- Role: a fixed tube that carries a motor's cable through a fast-turning hollow reducer in a robot's wrist.
- Datum: inner face of the wrist's side plate, on the bend axis; distances run toward the reducer.
- Side plate: aluminium, 17 mm bore from 0 to 10 mm. It carries this part.
- Reducer and pulley: 19 mm bore out to 56 mm, then a 33 mm recess in the pulley out to 61 mm, turning at up to 4,750 rpm. No contact is allowed. This part enters through that bore as the wrist is fitted.
- At the far end a guard with an internal M16 × 1 thread is screwed on afterwards; its inner shoulder must stop at 68 mm.
- Cable plugs to pass, one after the other: 9.9 × 6.9 mm and 10 × 5 mm.
- Only cable drag loads it. 300 a year.

Between a spinning 19 mm bore and a plug there is little room for a wall. The larger plug measures √(9.9² + 6.9²) = 12.1 mm across its corners, so the bore is 13 mm. The outside is 16.95 mm, which fits the side plate and leaves 1 mm all round to the spinning parts. That makes the wall 2 mm in the body and less at the threaded end, over a free length of nearly 60 mm. Steel keeps it straight, and C45 turns and threads well.

A 22 mm flange, 2 mm thick, rests on the plate's inner face and sets the depth. Retaining compound holds the sleeve in the bore, as drag is its only load.

The far end carries the M16 × 1 thread, which is smaller than the body and so passes the reducer. Beyond it a plain 14.7 mm nose ends at 68 mm and gives the guard a definite stop. The bore is rounded by 1 mm at the flange, where the cable bends away. The part is tumbled and blackened.

CAD program (OpenSCAD, mm):

```openscad
// Wrist sleeve. Z runs toward the reducer from the flange's free face; the side plate's inner face, the brief's datum, is at Z = 2.

$fn = 96;

LEAD_IN = 0.5;
SLIP_FIT = 0.05;
WRIST_SLEEVE_D = 17;
WRIST_SLEEVE_BORE = 13;
WRIST_SLEEVE_L = 70;
GUARD_Y = -111;
// M16 x 1
GUARD_THREAD = 16;
GUARD_PITCH = 1;
GUARD_THREAD_L = 6;
SLEEVE_THREAD_L = 10;
CHEEK_IN = -51;

FLANGE_R = 11;
FLANGE_T = 2;
BORE_FILLET = 1;

GUARD_SEAT_L = GUARD_Y - CHEEK_IN - 2 + WRIST_SLEEVE_L;
GUARD_CORE_R = (GUARD_THREAD - GUARD_PITCH) / 2;
SLEEVE_R = (WRIST_SLEEVE_D - SLIP_FIT) / 2;
SLEEVE_NOSE_R = GUARD_CORE_R - 0.15;
SLEEVE_NOSE_Z = WRIST_SLEEVE_L - GUARD_SEAT_L + GUARD_THREAD_L - 0.3;
SLEEVE_STEP_Z = WRIST_SLEEVE_L - SLEEVE_THREAD_L - 2 * GUARD_PITCH;

// An arc of points (radius, level) about a centre.
function arc(centre, r, from, to, steps = 24) =
    [for (i = [0 : steps]) centre + r * [cos(from + (to - from) * i / steps), sin(from + (to - from) * i / steps)]];

WRIST_SLEEVE = concat(
    arc([WRIST_SLEEVE_BORE / 2 + BORE_FILLET, BORE_FILLET], BORE_FILLET, 180, 270),
    [
        [FLANGE_R, 0],
        [FLANGE_R, FLANGE_T],
        [SLEEVE_R, FLANGE_T],
        [SLEEVE_R, SLEEVE_STEP_Z - 1],
        [GUARD_THREAD / 2, SLEEVE_STEP_Z],
        [GUARD_THREAD / 2, SLEEVE_NOSE_Z - LEAD_IN],
        [SLEEVE_NOSE_R, SLEEVE_NOSE_Z],
        [SLEEVE_NOSE_R, WRIST_SLEEVE_L],
        [WRIST_SLEEVE_BORE / 2, WRIST_SLEEVE_L],
    ]
);

module sleeve() {
    rotate_extrude() polygon(WRIST_SLEEVE);
}

sleeve();
```
